- Softens the two ends of a robot shaft's 200 mm vertical stroke. One at each end, 3,000 a year.
- The shaft is Ø20; it slides and turns through the piece without touching it.
- Upper place: on a fixed flat seat with a Ø22 hole and Ø48 of flat face. Lower place: under a turning nut whose end face is Ø34.
- A Ø36 stop collar comes toward each. At the end of normal travel 7 mm are left between the faces, at the upper place measured from the ring that the collar carries there. Contact must come within 2 mm after that, never before.
- Worst case: 6.7 kg falls the whole stroke on to the upper one, 13 J. A 3 mm ring on that collar shares the blow.
- Oil from the ball nuts gets on it.

I want one ring for both ends, soft enough to spread 13 J and safe in oil. That points to NBR. At 6 mm thick it keeps 1 mm clear of the collar in normal travel and touches just beyond.

The 22 mm bore stands 1 mm off the shaft all round. The outside is 34, which fills the nut's end face and stays inside the 36 mm collar. That gives 528 mm² of rubber. Together with the collar's ring there are 9 mm to squeeze; I estimate 4 mm of travel and 7 kN, or 13 MPa, which a drop test must confirm.

A flat ring needs no mould. It is cut from 6 mm sheet on a steel-rule die and glued in place.

The part in CadQuery (millimetres):

```python
"""Stroke buffer."""

import cadquery as cq

SHAFT_D = 20
BUFFER = (34, 3)
BUFFER_BORE, STROKE_BUFFER = SHAFT_D + 2, 6  # the thick buffers at both ends of the stroke

result = cq.Workplane("XY").circle(BUFFER[0] / 2).circle(BUFFER_BORE / 2).extrude(STROKE_BUFFER)
```
